- Carries one rotor of a quadcopter. Four arms meet at right angles, and all must be the same part.
- Datum: aircraft centre, x along the arm.
- Plates grip it above and below out to x = 43 mm. M3 screws pass at x = 11 and 33 mm.
- A 6 mm bush stands in the arm's layer at x = 21.6 mm, y = 0. It must locate the arm, yet let it slide out at 45 degrees to x when those two screws are out.
- Motor axis at x = 210 mm: foot 29 mm across, four M3 threads on a 19 mm circle at 45 degrees to x. A 5.7 mm screw head at its centre must be reached from below.
- Lift at the motor: 26 N at full throttle, 40 N at most.
- At most 55 g. Low price comes before stiffness; sag will be tested.
- 48,000 a year, used outdoors.

Price and mass lead to phenolic laminate, routed from 7 mm sheet. An aluminium arm of this shape would weigh about 85 g; this one is near 43 g.

Bending stress peaks just outside the plates, where the arm is 20.5 mm wide. There 40 N gives 6 × 40 × 162 / (20.5 × 7²) = 39 MPa, well inside the sheet's strength. It tapers to 18 mm towards the motor. Stiffness is the weak side: at about 7 GPa the tip rises some 10 mm at 26 N.

The root is mitred to key against its neighbours. A 6.1 mm slot at 45 degrees takes the bush and sets the way out. The outline is not symmetrical, but with plain through holes the arm can be turned over for the opposite hand.

The tip widens to 32 mm under the motor's foot. An 8 mm hole there gives access to the centre screw.

The part in FreeCAD (millimetres):

```python
"""Arm."""

import math
import FreeCAD as App
import Part
from FreeCAD import Vector

MOTOR_RADIUS = 210  # 420 mm diagonal
ARM_THICK = 7
M3_CLEAR = 3.2
ARM_SCREWS = (11, 33)  # along each diagonal
STACK_PITCH = 30.5  # standard flight stack, M3 on a 30.5 mm square
ARM_BUSH = (6, 3)
STACK_HEAD_ROOM = ARM_BUSH[0] + 0.1
MOTOR_PCD, MOTOR_END_ROOM = 19, 8  # standard motor foot, 4 x M3 on a 19 mm circle
MOTOR_PAD = 16
ARM_EDGE, ROOT_GAP, STACK_RADIUS, SLOT_SHIFT = 8.5, 0.05, STACK_PITCH / math.sqrt(2), STACK_HEAD_ROOM / math.sqrt(2)
ARM_SLOT = [((STACK_RADIUS - SLOT_SHIFT + ROOT_GAP) / 2, (SLOT_SHIFT - STACK_RADIUS + ROOT_GAP) / 2, 1), (STACK_RADIUS, SLOT_SHIFT, STACK_HEAD_ROOM / 2),
            (STACK_RADIUS + SLOT_SHIFT, 0, STACK_HEAD_ROOM / 2), (STACK_RADIUS + SLOT_SHIFT - ARM_EDGE, -ARM_EDGE, 2)]
ARM_OUTLINE = [(3, ROOT_GAP - 3, 1), *ARM_SLOT, (183, -ARM_EDGE, 25), (199, -MOTOR_PAD, 12), (MOTOR_RADIUS + MOTOR_PAD, -MOTOR_PAD, MOTOR_PAD),
               (MOTOR_RADIUS + MOTOR_PAD, MOTOR_PAD, MOTOR_PAD), (199, MOTOR_PAD, 12), (183, 9.5, 25), (48, 12, 6), (42, 18.5, 2), (18.5 + ROOT_GAP, 18.5, 2), (3, 3 - ROOT_GAP, 1)]


def rounded(corners):
    """A face through corners (x, y, radius)."""
    spots, arcs = [Vector(x, y, 0) for x, y, r in corners], []
    for k, corner in enumerate(corners):
        r, at = corner[2], spots[k]
        back, on = (spots[k - 1] - at).normalize(), (spots[(k + 1) % len(spots)] - at).normalize()
        half = math.acos(back.dot(on)) / 2
        arcs.append((at + back * (r / math.tan(half)), at + (back + on).normalize() * (r / math.sin(half) - r), at + on * (r / math.tan(half))))
    edges = []
    for before, arc in zip(arcs[-1:] + arcs, arcs):
        if (arc[0] - before[2]).Length > 1e-6:
            edges.append(Part.LineSegment(before[2], arc[0]).toShape())
        edges.append(Part.Arc(*arc).toShape())
    return Part.Face(Part.Wire(edges))


def polar(radius, angle):
    return radius * math.cos(math.radians(angle)), radius * math.sin(math.radians(angle))


def hole(x, y, radius):
    return Part.makeCylinder(radius, ARM_THICK + 2, Vector(x, y, -1))


FOOT_SPOTS = [polar(MOTOR_PCD / 2, 45 + 90 * k) for k in range(4)]

arm = rounded(ARM_OUTLINE).extrude(Vector(0, 0, ARM_THICK))
holes = [hole(x, y, M3_CLEAR / 2) for x, y in [(r, 0) for r in ARM_SCREWS] + [(MOTOR_RADIUS + x, y) for x, y in FOOT_SPOTS]]
holes.append(hole(MOTOR_RADIUS, 0, MOTOR_END_ROOM / 2))

result = arm.cut(holes).removeSplitter()
Part.show(result)
```
